- Locks a meter cover onto a fixed hasp and takes the utility's wire seal or an 8 mm padlock. Outdoors, handled roughly, sometimes pried at.
- Datum: the axis of its rivet, on the cover's face; x to the right, y up, z outward.
- Rivet: shoulder 6 mm in diameter and 2.2 mm long. A wave washer behind the latch takes 0.7 mm of that.
- Hasp: 2 mm plate from x = -48 to -8, top face at y = -3.5. Two slots, 9 x 2.4 mm, are centred at x = -34 and -16, z = 1.45.
- The hasp's upright ear has its outer face at x = -48 and a 9 mm eye at y = -16, z = 12.
- Opening: the latch swings up 34 degrees, and must then be clear of the hasp. Above it is the cover's round rim, radius 93 mm about x = -28, y = 126.
- 10,000 a year.

The latch must hold the cover to the hasp, yet come free within 34 degrees. It is 1.5 mm stainless 304, blanked in a compound die with one ear formed after. It is left unpainted, as paint would wear off where it turns and rubs.

- **Thickness:** with the 0.7 mm washer it fills the 2.2 mm shoulder, so the washer stays pressed and holds the latch where it is put.
- **Two tongues** drop through the slots. The outer reaches 11.5 mm below the hasp's top, the inner only 7 mm. Being nearer the rivet, the inner one rises less: at the outer's depth its tip would still be in the hasp at 34 degrees.
- **Seat:** the edge between the tongues rests on the hasp and stops the latch.
- **Ear:** it stands 0.3 mm beside the hasp's ear, with its 9 mm eye in line with the other. Lifting the latch therefore shears the seal or padlock. The eye has 3 mm of metal round it.

The model, in FreeCAD:

```python
"""Meter latch. Two tongues drop through the hasp. Its ear slides down beside the hasp's, so a seal through both eyes is in shear.

About the rivet's axis; z = 0 is the latch's back, which the washer holds 0.7 mm out from the cover's face.
"""

import FreeCAD as App
import Part
from FreeCAD import Vector

SHEET = 1.5
BEND = 2
PLAY = 0.3
HALF = SHEET / 2
SHELF_Y = 362.5
HASP_W = 40
HASP_T = 2
HASP_Y = SHELF_Y + HASP_T
UPPER_PIVOT = (28, 368)
LATCH_HUB = 7
EYE = 9
EYE_OUT = 12
EYE_Y = 352
EYE_W = 15
SHOULDER = 6
WAVE = 0.7


def line(start, end):
    return Part.LineSegment(start, end).toShape()


def arc(start, middle, end):
    return Part.Arc(start, middle, end).toShape()


def rounded(points, r):
    """The edges of a polyline whose corners are arcs of radius r."""
    edges = []
    last = points[0]
    for before, corner, after in zip(points, points[1:], points[2:]):
        a, b = (corner - before).normalize(), (after - corner).normalize()
        setback = r * (a - b).Length / (a + b).Length
        start, end = corner - a * setback, corner + b * setback
        middle = corner + (b - a).normalize() * (r * (2 / (a + b).Length - 1))
        edges += [line(last, start), arc(start, middle, end)]
        last = end
    edges.append(line(last, points[-1]))
    return edges


def fold(points, start, end):
    """Bent sheet through the corners of its centre line."""
    # One right-angled bend, in x and z
    first, corner, last = [Vector(x, start, z) for x, z in points]
    a, b = (corner - first).normalize(), (last - corner).normalize()
    inner = [first + b * HALF, corner + (b - a) * HALF, last - a * HALF]
    outer = [last + a * HALF, corner - (b - a) * HALF, first - b * HALF]
    section = Part.Wire(
        rounded(inner, BEND)
        + [line(inner[-1], outer[0])]
        + rounded(outer, BEND + SHEET)
        + [line(outer[-1], inner[0])]
    )
    return Part.Face(section).extrude(Vector(0, end - start, 0))


def latch_arm(arch, under):
    """About its rivet: an arched arm, whose lower edge runs through the points of under."""
    top, bottom = Vector(0, LATCH_HUB - 1, 0), Vector(0, 2 - LATCH_HUB, 0)
    under = [Vector(x, y, 0) for x, y in under]
    plan = Part.Wire(
        [arc(top, Vector(arch[0], arch[1], 0), under[0])]
        + rounded(under + [bottom], 0.9)
        + [line(bottom, top)]
    )
    arm = Part.Face(plan).extrude(Vector(0, 0, SHEET))
    tip = under[0] + Vector(0, 0, HALF)
    arm = arm.makeFillet(4, [e for e in arm.Edges if (e.CenterOfMass - tip).Length < 0.01])
    arm = arm.fuse(Part.makeCylinder(LATCH_HUB, SHEET))
    return arm.cut(Part.makeCylinder(SHOULDER / 2 + 0.1, SHEET)).removeSplitter()


seat, eye, out = HASP_Y - UPPER_PIVOT[1], EYE_Y - UPPER_PIVOT[1], EYE_OUT - WAVE
edge, ear = seat + 1, -UPPER_PIVOT[0] - HASP_W / 2 - PLAY - HALF

arm = latch_arm((-22, 8), [(-45, 6), (-45, edge), (-37, edge), (-34, -15), (-29.5, -15), (-32, seat), (-19, seat), (-16, -10.5), (-12, -10.5), (-13.5, edge), (-6, edge)])
bent = fold([(-40, HALF), (ear, HALF), (ear, out)], edge, edge + 7)

x, r = ear - HALF, EYE_W / 2
slot = Part.Wire([
    line(Vector(x, eye, out - r), Vector(x, edge, out - r)),
    arc(Vector(x, edge, out - r), Vector(x, edge + r, out), Vector(x, edge, out + r)),
    line(Vector(x, edge, out + r), Vector(x, eye, out + r)),
    arc(Vector(x, eye, out + r), Vector(x, eye - r, out), Vector(x, eye, out - r)),
])
plate = Part.Face(slot).extrude(Vector(SHEET, 0, 0))

latch = arm.fuse(bent).fuse(plate)
latch = latch.cut(Part.makeCylinder(EYE / 2, SHEET + 2, Vector(x - 1, eye, out), Vector(1, 0, 0)))

result = latch.removeSplitter()
Part.show(result)
```
